- One of two parallel rails for a carriage on recirculating-ball bushings, which are open on one side and made for 19.05 mm shafts.
- Ends: two blocks with 19.08 mm bores, 36 mm deep, their inner faces 886 mm apart. Nothing may stand out beyond the blocks.
- Between the blocks the rod lies in a cradle. M4 × 20 screws come through the cradle at nine places, 101.6 mm apart and centred on the rod. Their heads seat 22.5 mm from the rod's axis.
- Load: up to about 470 N from the carriage, shared unevenly by two bushings, rolling back and forth at 50 mm/s.
- Studio air, light oil.
- Quantity: 12 a year.

Balls roll directly on the rod, so it must be hard and smooth. Ground, hardened 19.05 mm shafting comes that way, and the shop only saws, drills and taps it. The length is 886 + 2 × 36 = 958 mm, which fills both blocks and ends flush. A 0.5 mm chamfer leads each end into its bore and past the bushings' balls.

The nine M4 holes face the cradle, where the bushings are open, so no ball crosses them. A tap would break in the hard skin. Each hole is therefore opened to 4.5 mm for its first 3 mm, above the thread, which runs down to 9 mm. An opening only as deep as the skin would be too shallow: shafting of this size is hardened at least 1.5 mm deep, and the skin curves down beside the hole, so that even a 1.6 mm skin reaches 1.9 mm below the crown at the thread's sides, where the tap would meet it. The 3 mm clear a skin of up to 2.7 mm. An M4 × 20 screw reaches 7.0 mm into the rod and so holds in 4.0 mm of thread, one diameter, which is enough in steel.

CAD program (build123d, mm):

```python
"""Long guide rod."""

import math
from build123d import *

PITCH = {2: 0.4, 3: 0.5, 4: 0.7, 5: 0.8, 6: 1, 8: 1, 10: 1.5, 20: 1, 22: 1}  # M8, M20 and M22 are fine
CLEAR = {2: 2.2, 3: 3.4, 4: 4.5, 5: 5.5, 6: 6.6}
RUN_OUT = 2  # pitches of drilled hole under a blind thread
LONG = 958
BLOCK_T = 36
ROD_D = 19.05
ROD_CHAMFER = 0.5
ROD_PITCH, ROD_TAP, ROD_CASE = 101.6, 9, 3  # M4 screws draw each rod into a cradle; ROD_CASE, the opening, takes the tap clear of its hard skin


def inner(length):
    """From a slide's middle to its end blocks."""
    return length / 2 - BLOCK_T


def rod_stations(length):
    count = int(2 * inner(length) // ROD_PITCH) + 1
    return [(i - (count - 1) / 2) * ROD_PITCH for i in range(count)]


def turned(*corners):
    """An outline of (diameter, z) corners revolved about z."""
    outline = Face(Wire.make_polygon([(d / 2, 0, z) for d, z in corners]))
    return Solid.revolve(outline, 360, Axis.Z)


def point_of(d, angle=140):
    """The length of a drill's point."""
    return d / 2 / math.tan(math.radians(angle / 2))


def tapped_hole(d, depth, angle=140):
    """The room of a blind thread at its major diameter, with the tap drill's hole under it."""
    core, deep = d - PITCH[d], depth + RUN_OUT * PITCH[d]
    return turned((0, 0), (d, 0), (d, -depth), (core, -depth), (core, -deep), (0, -deep - point_of(core, angle)))


length = LONG

with BuildPart() as p:
    with BuildSketch(Plane.YZ):
        Circle(ROD_D / 2)
    extrude(amount=length / 2, both=True)
    chamfer(p.edges().filter_by(GeomType.CIRCLE), ROD_CHAMFER)
    with Locations(*[(x, 0, ROD_D / 2) for x in rod_stations(length)]):
        add(tapped_hole(4, ROD_TAP), mode=Mode.SUBTRACT)
        Hole(CLEAR[4] / 2, ROD_CASE)

result = p.part
```
